The outer body of a patrol robot, from skirt to waist. Origin: on the ground midway between the wheels; x right, y forward, z up, in mm.

- Clear 280 mm tyres, 90 wide, at x ±290, y ±205, which rise 20.
- Cover a deck at z 334, 552 wide. Bonded feet will stand on it.
- Rest on a stand at z 506 and carry a 109 mm lidar, whose two M5 screws at x ±28, y 333 pass through both.
- Enter the torso's foot from z 590 up. It is about 385 square inside; sealing tape fills gaps of 1 to 3.
- Open upward over 370 × 148 at y −256, for a hatch on a 2 mm squeezed gasket, and at the tail over 220 × 100 at z 315.
- Hold twelve 20 mm sonars, four cameras and four head lamps.
- Carry a dark band over the head lamps, on M4 screws at x ±198, z 260, and on each flank a 2 mm strip with air slots at y 118 and −108, z 398.
- Let two tail lamps shine out at x ±137, z 414, and a dock sensor's lead pass at x 0, z 183.
- Take the hatch's four M4 rivet nuts, in 7 mm holes at x ±177, y −182 and x ±110, y −349.
- Stay within 675 overall width.
- Rain and sun; 3 g over kerbs.
- 120 a year; tooling at most €12,000.

An injection mould this large costs many times €12,000, so the shell is ABS, vacuum-formed over one plug and painted against the sun. The wall is nominally 3 mm.

Forming decides the shape. Tub, flared arches, end lips and nose pedestal all narrow upward, so the shell lifts off the plug. Edges where they meet are blended, which spares the sheet sharp inner corners. The foot of the hatch's seat is still drawn sharp where it meets the tub; it needs a 3 mm radius before the plug is cut.

The arches have a radius of 150 mm about z = 166 mm. That leaves 16 mm over a risen tyre. Between the wheels the skirt ends 82 mm above the ground.

At the waist a collar reaches 14 mm into the torso. The hatch's seat lies 5 mm below the hatch's outer face, for its 3 mm wall and the gasket. Formed walls vary, so collar and seat are routed to size.

Openings and sensor holes are cut afterwards, square to the skin where a round fitting sits on it.

The part in build123d (millimetres):

```python
"""Body shell."""

import math
from functools import cache
from build123d import *

AXLE_Y = 205
PAN_Y = 80
BODY = (
    (303, 419, 0, -449, 60, 60, 60, 6, 6, 10, 7, 0),
    (298, 414, 0, -435, 170, 180, 190, 6, 6, 10, 7, 0),
    (291, 409, 0, -419, 270, 300, 310, 6, 6, 10, 7, 0),
    (281, 406, 0, -404, 335, 390, 400, 6, 6, 10, 7, 0),
    (275, 405, 0, -397, 366, 430, 444, 6, 5.8, 10, 7, 0),
    (268, 400, 0, -388, 386, 449, 464, 6, 5.4, 10, 7, 0),
    (252, 378, 15, -345, 428, 477, 485, 5.6, 4.6, 8, 6, 0),
    (227, 322, 45, -258, 476, 510, 510, 5.2, 3.6, 4, 2, 0),
    (205, 272, PAN_Y, -176, 512, 533, 534, 4.4, 2.9, 0, 0, 0),
    (196, 251, PAN_Y, -148, 546, 554, 556, 4, 2.9, 0, 0, 0),
    (192, 244, PAN_Y, -140, 582, 582, 582, 4, 2.9, 0, 0, 0),
    (190, 240, PAN_Y, -136, 616, 616, 616, 4, 2.8, 0, 0, 0))
LIP = (
    (297, 426, 0, -455, 50, 50, 50, 6, 9, 0, 6, 0),
    (295, 423, 0, -451, 110, 118, 126, 6, 9, 0, 6, 34),
    (294, 422, 0, -449, 140, 148, 156, 6, 9, 0, 6, 40),
    (293, 421, 0, -447, 154, 162, 170, 6, 9, 0, 6, 40),
    (282, 410, 0, -435, 164, 172, 180, 6, 9, 0, 6, 40),
    (255, 385, 0, -412, 176, 184, 192, 6, 7, 0, 6, 36),
    (210, 340, 0, -360, 222, 222, 222, 6, 6, 0, 6, 0))
HUMP = (
    (246, 60, -120, -388, 425, 425, 425, 2.6, 4.6, 4, 5, 0),
    (242, 50, -120, -380, 465, 465, 468, 2.6, 4.6, 4, 5, 0),
    (230, 40, -120, -360, 500, 500, 497, 2.6, 4.4, 4, 5, 0),
    (202, 25, -120, -315, 528, 528, 522, 2.6, 4.2, 4, 5, 0),
    (172, 5, -120, -275, 546, 545, 538, 2.6, 4, 4, 5, 0),
    (110, -40, -120, -215, 551, 550, 547, 2.4, 3, 4, 5, 0),
    (25, -100, -120, -135, 553, 553, 553, 2, 2, 4, 5, 0))
WALL = 3
TRIM_WALL = 2
BOND = 0.1
GASKET_GAP = 2
SKIRT_Z = 82
WAIST_Z = 590
COLLAR = 14
LIP_RISE = (130, 180)  # the lip steps up between these half widths
HEMS = {1: (124, 150, 134), -1: (138, 168, 160)}  # front and rear: z at the corners, z in the middle, half width of the middle
ARCH_R, ARCH_Z = 150, 166
FENDER_R, FENDER_X, FENDER_DEPTH, FENDER_LEAN, FENDER_EDGE, BLEND = 175, 309, 170, 3, 12, 5
FENDER_ROOTS = {1: (192, -12), -1: (204, 10)}  # front and rear: radius at the root, and its shift away from the middle
LIDAR_Y = 333
LIDAR_Z = 509
PEDESTAL_D = 128
LIDAR_HOLES = ((-28, 0), (28, 0))
GRILLES = (118, -108)
GRILLE_Z = 398
GRILLE_SLOT = (56, 4)
GRILLE_PITCH = 8
GRILLE_WINDOW = (GRILLE_SLOT[0] + 4, 4 * GRILLE_PITCH)  # in the body behind the slots
BAND_Z = 260
BAND_SCREW_X = 198
LAMP_WINDOW = (150, 18)
LAMP_AT = (137, 414)
SERVICE = (220, 100)
SERVICE_Z = 315
FRONT_SONARS, REAR_SONARS, FLANK_SONARS = ((72, 337), (175, 340)), ((86, 382), (208, 355)), ((48, 402), (-32, 402))
FRONT_CAMERA_Z, REAR_CAMERA_Z, SIDE_CAMERA_Z = 318, 418, 290
HEAD_LAMPS = ((60, BAND_Z), (150, BAND_Z))  # infrared, for the night cameras; the band is black to the eye and passes 85% at 850 nm
HATCH_OPENING, HATCH_SCREWS, HATCH_NUT_D = (370, 148, 60, 0, -256), ((177, -182), (110, -349)), 7  # width, depth, corner, x, y; the screws' x, y
SONAR_D = 20
CAMERA_D = 14
LAMP_D = 19
BUTTON_D = 22
DOCK_LEAD = 12
DOCK_Y = -455
DOCK_Z = 155
DOCK_EYE = (0, 28)
CLEARANCE = {3: 3.4, 4: 4.5, 5: 5.5, 6: 6.6, 8: 8.4}
HANG = (Align.CENTER, Align.CENTER, Align.MAX)
SIDES = (1, -1)
CORNERS = {"front right": (1, 1), "front left": (-1, 1), "rear right": (1, -1), "rear left": (-1, -1)}
RIGHT, AHEAD, UP = Vector(1, 0, 0), Vector(0, 1, 0), Vector(0, 0, 1)


def at(origin, z=UP, x=None):
    """A place with its z axis, and its x axis if that matters."""
    z = Vector(z).normalized()
    x = Vector(x) if x is not None else (RIGHT if abs(z.X) < 0.9 else AHEAD)
    return Plane(origin, x - z * x.dot(z), z).location


def grid(width, depth, x=0, y=0):
    """The four corners of a rectangle."""
    return [(x + i * width / 2, y + j * depth / 2) for i in SIDES for j in SIDES]


def slab(x=(-500, 500), y=(-600, 600), z=(0, 1400)):
    """A box between limits."""
    (x0, x1), (y0, y1), (z0, z1) = sorted(x), sorted(y), sorted(z)
    return Solid.make_box(x1 - x0, y1 - y0, z1 - z0, Plane((x0, y0, z0)))


def drill(places, diameter, depth=30, plane=Plane.XY):
    """Holes in the piece being built, reaching depth to both sides of a plane."""
    with Locations(*(p if isinstance(p, Location) else plane.location * Pos(*p) for p in places)):
        Cylinder(diameter / 2, 2 * depth, mode=Mode.SUBTRACT)


def rounded(points, radius=0):
    """A polygon with rounded corners."""
    if sum(a[0] * b[1] - a[1] * b[0] for a, b in zip(points, [*points[1:], points[0]])) < 0:
        points = points[::-1]
    with BuildSketch() as sketch:
        Polygon(*points, align=None)
        if radius:
            fillet(sketch.vertices(), radius)
    return sketch.sketch


def window(width, height, radius, x=0, y=0):
    """A rectangle with rounded corners."""
    a, b, c, d = grid(width, height, x, y)
    return rounded((a, b, d, c), radius)


def both_sides(points):
    """An outline that is symmetric about x = 0, from its right half."""
    return [*points, *((-x, y) for x, y in reversed(points))]


def prism(sketch, plane, start, end):
    """A sketch drawn out along a plane's normal."""
    return Solid.extrude((plane.offset(start) * sketch).face(), plane.z_dir * (end - start))


def form_point(rows, s, turn):
    """The point of a form at row s (which may lie between rows) and at an angle round its section."""
    k = min(max(int(s), 0), len(rows) - 2)
    t = s - k
    ends = [[2 * a - b for a, b in zip(rows[i], rows[j])] for i, j in ((0, 1), (-1, -2))]
    weights = ((1 - t) ** 3, 3 * t**3 - 6 * t * t + 4, 1 + 3 * t + 3 * t * t - 3 * t**3, t**3)
    row = [sum(w * v for w, v in zip(weights, column)) / 6 for column in zip(*[ends[0], *rows, ends[1]][k:k + 4])]
    half, front, mid, rear, z_front, z_side, z_rear, n_front, n_rear, side_crown, end_crown, rise = row
    cos, sin = math.cos(turn), math.sin(turn)
    n, reach = (n_front, front - mid) if sin > 0 else (n_rear, mid - rear)
    radius = (abs(cos) ** n + abs(sin) ** n) ** (-1 / n)
    u, v = radius * cos, radius * sin
    x = half * u * (1 - side_crown / 100 * v * v)
    step = min(max((LIP_RISE[1] - abs(x)) / (LIP_RISE[1] - LIP_RISE[0]), 0), 1)
    z = z_side + (z_front - z_rear) / 2 * v + ((z_front + z_rear) / 2 - z_side) * v * v + rise * step * step * (3 - 2 * step)
    return Vector(x, mid + reach * v * (1 - end_crown / 100 * u * u), z)


def form_normal(rows, s, turn):
    along = form_point(rows, s, turn + 0.01) - form_point(rows, s, turn - 0.01)
    return along.cross(form_point(rows, s + 0.01, turn) - form_point(rows, s - 0.01, turn)).normalized()


@cache
def form(rows, inset, points=48):
    """The solid of a form, lofted through three sections a row; inset moves its skin inward."""
    sections, last = [], 3 * (len(rows) - 1)
    for i in range(last + 1):
        turns = [2 * math.pi * k / points for k in range(points)]
        ring = [form_point(rows, i / 3, turn) - form_normal(rows, i / 3, turn) * inset for turn in turns]
        if i in (0, last):
            level = sum(p.Z for p in ring) / points
            ring = [Vector(p.X, p.Y, level) for p in ring]
        sections.append(Wire([Edge.make_spline(ring, periodic=True, parameters=list(range(points + 1)))]))
    return Solid.make_loft(sections)


def on_skin(solid, start, way):
    """The place where a line from inside leaves a form, with z along the normal."""
    skin = max(solid.faces(), key=lambda face: face.geom_type == GeomType.BSPLINE)
    point, normal = max(skin.find_intersection_points(Axis(start, way)), key=lambda hit: hit[0].dot(way))
    return at(point, normal * math.copysign(1, normal.dot(way)))


def on_body_end(points, end, inset=0):
    """Places on the body's front (1) or rear (-1), at x and z, on both sides."""
    return [on_skin(form(BODY, inset), (side * x, 0, z), AHEAD * end) for x, z in points for side in (SIDES if x else (1,))]


def on_body_side(points, side, inset=0):
    return [on_skin(form(BODY, inset), (0, y, z), RIGHT * side) for y, z in points]


@cache
def body_fittings():
    """Hole size and places of all that sits in a round hole of the body."""
    return {
        "sonars": (SONAR_D, on_body_end(FRONT_SONARS, 1) + on_body_end(REAR_SONARS, -1)),
        "flank sonars": (SONAR_D, [p for side in SIDES for p in on_body_side(FLANK_SONARS, side, -BOND - TRIM_WALL)]),
        "end cameras": (CAMERA_D, on_body_end([(0, FRONT_CAMERA_Z)], 1) + on_body_end([(0, REAR_CAMERA_Z)], -1)),
        "side cameras": (BUTTON_D, [p for side in SIDES for p in on_body_side([(0, SIDE_CAMERA_Z)], side)]),
        "head lamps": (LAMP_D, on_body_end(HEAD_LAMPS, 1)),
        "band screws": (CLEARANCE[4], on_body_end([(BAND_SCREW_X, BAND_Z)], 1, -BOND - TRIM_WALL))}


@cache
def hatch_screw_places():
    return [on_skin(form(HUMP, 0), (side * x, y, 450), UP) for x, y in HATCH_SCREWS for side in SIDES]


def arch(radius, lean=0):
    """A round arch about the origin, on legs that spread by lean and reach the ground."""
    x, y = radius * math.cos(math.radians(lean)), radius * math.sin(math.radians(lean))
    foot = x + (y + ARCH_Z) * math.tan(math.radians(lean))
    with BuildSketch() as sketch:
        with BuildLine():
            ThreePointArc((x, y), (0, radius), (-x, y))
            Polyline((-x, y), (-foot, -ARCH_Z), (foot, -ARCH_Z), (x, y))
        make_face()
    return sketch.sketch


def fender(end, inset):
    """The flare over the right front (1) or right rear (-1) wheel."""
    root_r, shift = FENDER_ROOTS[end]
    root = Plane((FENDER_X - FENDER_DEPTH, end * (AXLE_Y + shift), ARCH_Z), AHEAD, RIGHT)
    face = Plane((FENDER_X, end * AXLE_Y, ARCH_Z), AHEAD, RIGHT.rotate(Axis.Y, -FENDER_LEAN))
    with BuildPart() as flare:
        loft([root * arch(root_r - inset, FENDER_LEAN), face.offset(1) * arch(FENDER_R - inset, FENDER_LEAN)])
        split(bisect_by=face.offset(-inset), keep=Keep.BOTTOM)
        fillet(flare.faces().sort_by(Axis.X)[-1].edges().sort_by(Axis.Z)[1:], FENDER_EDGE - inset)
    return flare.part


@cache
def body_form(inset):
    """The body as one solid: tub and bonnet, blended fenders and lidar pedestal, the lips, and the hatch's seat on the rear hump."""
    with BuildPart() as pedestal:
        with Locations((0, LIDAR_Y, LIDAR_Z - inset)):
            Cone(PEDESTAL_D / 2 + 5 - inset, PEDESTAL_D / 2 - inset, 160, align=HANG, rotation=(0, 0, -90))
        fillet(pedestal.edges().sort_by(Axis.Z)[-1], 8 - inset)
    above_floor = slab(z=(SKIRT_Z - 14, 700))
    tub, fenders = form(BODY, inset) & above_floor, [fender(end, inset) & above_floor for end in SIDES]
    fenders += [flare.mirror(Plane.YZ) for flare in fenders]
    whole = tub.fuse(*fenders, pedestal.part)
    whole = whole.fillet(BLEND + inset, [e for e in new_edges(tub, *fenders, pedestal.part, combined=whole) if e.center().Z > SKIRT_Z])
    lips = [form(LIP, inset, 96) & slab(y=(end * 290, end * 500)) for end in SIDES]
    lipped = whole.fuse(*lips)
    lipped = lipped.fillet(3 + inset, [e for e in new_edges(whole, *lips, combined=lipped) if abs(e.center().Y) > 340 and e.center().Z > SKIRT_Z])
    return lipped.fuse(form(HUMP, inset + WALL + GASKET_GAP)) & slab(z=(SKIRT_Z - 4 * inset, WAIST_Z + COLLAR + 2 * inset))


def hem_outline(end):
    """What is cut from the body's lower edge at its front or rear, in x and z."""
    low, high, half = HEMS[end]
    return rounded(both_sides([(340, 40), (340, low), (half + 6, low), (half, high)]), 6)


def grille_window(y):
    return window(*GRILLE_WINDOW, 6, y, GRILLE_Z)


def service_outline(grow=0):
    return window(SERVICE[0] + 2 * grow, SERVICE[1] + 2 * grow, 14 + grow, 0, SERVICE_Z)


def lamp_window(side, grow=0):
    return window(LAMP_WINDOW[0] + 2 * grow, LAMP_WINDOW[1] + 2 * grow, 6, side * LAMP_AT[0], LAMP_AT[1])


def hatch_opening(grow=0):
    width, depth, corner, *middle = HATCH_OPENING
    return window(width + 2 * grow, depth + 2 * grow, corner + grow, *middle)


openings = [prism(Pos(end * AXLE_Y, ARCH_Z) * arch(ARCH_R), Plane.YZ, side * 285, side * 330) for side, end in CORNERS.values()]
openings += [prism(hem_outline(end), Plane.XZ, -end * 340, -end * 480) for end in SIDES]
openings += [prism(grille_window(y), Plane.YZ, side * 240, side * 300) for side in SIDES for y in GRILLES]
openings += [prism(service_outline(), Plane.XZ, 380, 440), prism(hatch_opening(), Plane.XY, 480, 560)]
openings += [prism(lamp_window(side), Plane.XZ, 300, 440) for side in SIDES]
openings += [place * Solid.make_cylinder(d / 2, 16, Plane.XY.offset(-10)) for d, places in body_fittings().values() for place in places]
with BuildPart() as shell:
    add(body_form(0))
    add(body_form(WALL), mode=Mode.SUBTRACT)
    add(openings, mode=Mode.SUBTRACT)
    drill(LIDAR_HOLES, CLEARANCE[5], 6, Plane((0, LIDAR_Y, LIDAR_Z)))
    drill([(0, 0)], CAMERA_D, 6, Plane((0, LIDAR_Y, LIDAR_Z)))
    drill([(0, DOCK_Z + DOCK_EYE[1])], DOCK_LEAD, 15, Plane.XZ.offset(-DOCK_Y))
    drill(hatch_screw_places(), HATCH_NUT_D, 12)

result = shell.part
```
